On top of a robotic mower's sealed housing is a flat hump, 98 × 228 mm, with a 2 mm chamfer round its top and flanks that lean out by 15°. The part frames the controls there and takes the blow when someone hits the stop button, which lands on it after 4 mm of travel. Taking the hump's top as z = 0 and its front edge as y = 0, an 84 × 58 mm keypad, sunk flush, is centred at y 137 and a dial with an 82 mm scale at y 59; two button stems with 15 mm spring washers stand at x ±12, y 202. A moving outer shell leaves 118 mm of width, 9 mm ahead of the hump, 22 mm behind it, and 5 mm above it. It lives in sun and rain, and water must not stand round the controls. Yearly need: 30,000.

Sun and a visible face call for ASA, moulded in its final colour. The part is a frame, 114 × 256 mm at its foot, bonded on the hump. Its top is 2.5 mm thick, so it stays well under the moving shell, and a band hangs 8 mm down over the hump's flanks to hide the joint.

One opening of 90 × 166 mm frames both keypad and dial scale; only the flush keypad's two rear corners pass under the frame, by 1.8 mm. Its edge is bevelled outward by 3.5 mm. The front of the opening reaches 2 mm past the hump's flat top, over its chamfer, so water runs off there.

Ribs inside the band follow the hump with 0.2 mm of clearance and centre the frame while the glue sets. The holes for the spring washers leave only 0.5 mm round them, so ribs that stood 1.5 mm off the hump would let the frame shift too far. Two ribs at the front match the two at the back; without them the frame could slip back by 3.5 mm. Two 16 mm holes let the spring washers sit on the hump itself, so the springs do not load the bond. Closed all round, these holes would be cups 2.5 mm deep, in which water would stand round the stems. So each has a slot 4 mm wide through the top, from the hole back to y 228, 2 mm past the hump's flat top, and drains over the chamfer there. A stop blow passes straight through the top into the hump. A shallow cross seam and two side notches complete the shape; small slides form the notches.

The part in CadQuery (millimetres):

```python
"""Deck cover. The hump's top is at z = 182 and its front edge at y = -214; y runs toward the back."""

import math
import cadquery as cq

DRAFT = 1.5
INSIDE_R = 1.5
DECK_Z = 182
DECK = (98, 228)
DECK_Y = -100
DECK_LEAN = 15
DECK_COVER, DECK_COVER_Y, DECK_COVER_CORNER, DECK_COVER_Z, DECK_COVER_WALL, DECK_COVER_ROUND = (114, 256), -94, 24, (174, 184.5), 2.4, 3
BASIN, BASIN_Y, BASIN_CORNER, BASIN_BEVEL = (90, 166), -131, 14, (0.9, 3.5)  # the opening; its front lies 2 mm beyond the hump's flat top, and drains it; step and run of its bevel
DECK_SEAM, DECK_NOTCH, DECK_RIBS = (6, 1.2, 0.6), [(-5, 179), (-4, 176.5), (0, 176.5), (1, 179)], (-180, -100, -20)  # y, width and depth; y, z
STEM_X = 12
STEM_Y = -12
SHIM = (9, 15, 0.5)  # DIN 988
STEM_DRAIN = 4  # width of the slot that drains each spring's hole


def lean(height, angle=DRAFT):
    return abs(height) * math.tan(math.radians(angle))


def block(size, y, corner, *sections):
    """The body with straight sides through round-cornered outlines, each given as (growth all round, z)."""
    outlines = [
        cq.Sketch()
        .rect(size[0] + 2 * grow, size[1] + 2 * grow)
        .vertices()
        .fillet(corner + grow)
        .moved(cq.Location(cq.Vector(0, y, z)))
        for grow, z in sections
    ]
    return cq.Workplane("XY").placeSketch(*outlines).loft(ruled=True)


def fin(a, b, thick, z0, z1, draft=0.5):
    """A rib from a to b, along x or y, with its root at z0."""
    width, length = (abs(q - p) or thick for p, q in zip(a, b))
    shrink = 2 * lean(z1 - z0, draft)
    return (
        cq.Workplane("XY", origin=((a[0] + b[0]) / 2, (a[1] + b[1]) / 2, z0))
        .rect(width, length)
        .workplane(offset=z1 - z0)
        .rect(width - shrink, length - shrink)
        .loft(ruled=True)
    )


def deck_body(grow, z0, z1):
    return block(DECK, DECK_Y, 22, *((grow + (DECK_Z - z) * math.tan(math.radians(DECK_LEAN)), z) for z in (z0, z1)))


STEMS = [(STEM_X, STEM_Y), (-STEM_X, STEM_Y)]


def deck_cover_body(inset, z0, z1):
    grow = lean(DECK_COVER_Z[0] - z0) - inset
    return (
        block(DECK_COVER, DECK_COVER_Y, DECK_COVER_CORNER, (grow, z0), (grow - lean(z1 - z0), z1))
        .faces(">Z")
        .edges()
        .fillet(max(DECK_COVER_ROUND - inset, INSIDE_R))
    )


def deck_notch():
    """The notch in the right wall; it widens outward by 1 degree on every side."""
    (y0, z0), (y1, z1) = DECK_NOTCH[:2]
    slope = (y1 - y0) / (z0 - z1)
    signs = [(-1, 1), (-1, -1), (1, -1), (1, 1)]

    def outline(grow):
        return [
            (y + sy * grow * (math.hypot(1, slope) + sz * slope), z + sz * grow)
            for (y, z), (sy, sz) in zip(DECK_NOTCH, signs)
        ]

    depth = 45
    return (
        cq.Workplane("YZ", origin=(DECK_COVER[0] / 2 - 5, 0, 0))
        .polyline(outline(0))
        .close()
        .workplane(offset=depth)
        .polyline(outline(lean(depth, 1)))
        .close()
        .loft(ruled=True)
    )


def make_deck_cover():
    (low, top), (step, run), (seam_y, seam_width, seam_depth), half = DECK_COVER_Z, BASIN_BEVEL, DECK_SEAM, DECK_COVER[0] / 2
    cover = deck_cover_body(0, low, top).cut(deck_cover_body(DECK_COVER_WALL, low - 1, DECK_Z))
    cover = cover.cut(block(BASIN, BASIN_Y, BASIN_CORNER, (0, DECK_Z), (0.05, DECK_Z + step), (run, top)))

    seam = fin((-half - 1, seam_y), (half + 1, seam_y), seam_width, low, top + 1, -0.5)
    cover = cover.cut(seam.cut(deck_cover_body(seam_depth, low - 1, top - seam_depth)))

    notch = deck_notch()
    cover = cover.cut(notch).cut(notch.mirror("YZ"))

    # ribs that centre it on the hump, and holes for the stop button's springs, each with a drain over the hump's rear chamfer
    front, back = DECK_COVER_Y - DECK_COVER[1] / 2 + 1.5, DECK_COVER_Y + DECK_COVER[1] / 2 - 1.5
    ribs = [fin((1.5 - half, y), (half - 1.5, y), 1.6, DECK_Z + 0.5, low + 2) for y in DECK_RIBS]
    ribs += [fin((x, front), (x, back), 1.6, DECK_Z + 0.5, low + 2) for x in (BASIN[0] / 4, -BASIN[0] / 4)]
    hump = deck_body(0.2, low, top)
    for rib in ribs:
        cover = cover.union(rib.cut(hump))

    hole_r = (SHIM[1] + 1) / 2
    for x, y in STEMS:
        cover = cover.cut(cq.Solid.makeCone(hole_r, hole_r + lean(top - DECK_Z), top - DECK_Z, cq.Vector(x, y, DECK_Z)))
        cover = cover.cut(fin((x, y), (x, DECK_Y + DECK[1] / 2), STEM_DRAIN, DECK_Z, top, -DRAFT))
    return cover


result = make_deck_cover()
```
